Batteries are lifted out through the deck of a small tractor, and this lid closes the opening. The opening is 455 mm long and 412 mm wide with 10 mm corner radii; a ledge 10 mm wide supports the lid at the sides and rear, 2 mm below the deck's surface. At the front are two friction hinges of 2.5 N·m each, 157 mm either side of centre, their pins 0.75 mm behind the opening's edge. Each hinge takes four M5 screws on a 30 mm square centred on its pin, the rear two in the lid. The lid must stay wherever the hand leaves it. A quarter-turn latch of 64 g, with a 19 mm body flattened to 16 mm, catches the rear ledge from 33 mm ahead of the opening's rear edge. Tools of up to 5 kg get laid on top. 150 a year.

The hinges choose the material. Together they hold 5 N·m. In 2 mm aluminium the lid weighs 1.0 kg, and with its latch it asks for 2.5 N·m when it starts to open. The same lid in steel would weigh 2.9 kg and ask for 6.7 N·m, so it would drop on somebody's hands.

The 2 mm thickness brings it flush with the deck. It is laser-cut flat and powder-coated, with no folds, because the ledge supports its edges. Five kilograms in the middle bend it by a few millimetres.

A gap of 1.5 mm all round gives 452 × 409 mm, with 8.5 mm corners that keep the gap even. Four 6.4 mm holes take clinched M5 nuts for the hinges, since 2 mm of aluminium holds too little thread. The latch's hole is 19.2 mm across with two flats 16.2 mm apart, so turning the wing doesn't turn the body.

CAD program (CadQuery, mm):

```python
"""Hatch, the lid in its shut place. X runs rearward from the face of the tractor's bumper, Y from its middle, Z up from the floor."""

import cadquery as cq

SKIN = 2  # sheet thickness
DECK_Z = 510
UNDER_DECK = DECK_Z - SKIN
GAP = 1.5  # all round, between hatch and opening
HATCH_X = (330, 785)
HATCH_HALF = 206
HATCH_HINGE_Y = 157
HATCH_SCREWS = 30  # square pitch
LATCH_X = 752
CLINCH = {3: (4.2, 6.3, 1.5), 4: (5.4, 7.9, 2), 5: (6.4, 8.7, 2)}  # shank, body, height


def grid(dx, dy, at=(0, 0)):
    """The corners of a rectangle; a row of two if one side is 0."""
    return sorted({(at[0] + i * dx / 2, at[1] + j * dy / 2) for i in (-1, 1) for j in (-1, 1)})


HATCH_PIN_X = HATCH_X[0] + GAP / 2
HATCH_HOLES = [p for y in (-HATCH_HINGE_Y, HATCH_HINGE_Y) for p in grid(HATCH_SCREWS, HATCH_SCREWS, (HATCH_PIN_X, y))]
HATCH_NUT_HOLES = [p for p in HATCH_HOLES if p[0] > HATCH_PIN_X]

under_deck = cq.Workplane("XY", origin=(0, 0, UNDER_DECK))

hatch = (
    under_deck.center(sum(HATCH_X) / 2, 0)
    .rect(HATCH_X[1] - HATCH_X[0] - 2 * GAP, 2 * (HATCH_HALF - GAP))
    .extrude(SKIN)
    .edges("|Z")
    .fillet(10 - GAP)
)
nut_holes = under_deck.pushPoints(HATCH_NUT_HOLES).circle(CLINCH[5][0] / 2).extrude(SKIN)
# two flats keep the latch from turning
latch_hole = (
    under_deck.center(LATCH_X, 0)
    .circle(9.6)
    .extrude(SKIN)
    .intersect(under_deck.center(LATCH_X, 0).rect(20, 16.2).extrude(SKIN))
)

result = hatch.cut(nut_holes).cut(latch_hole)
```
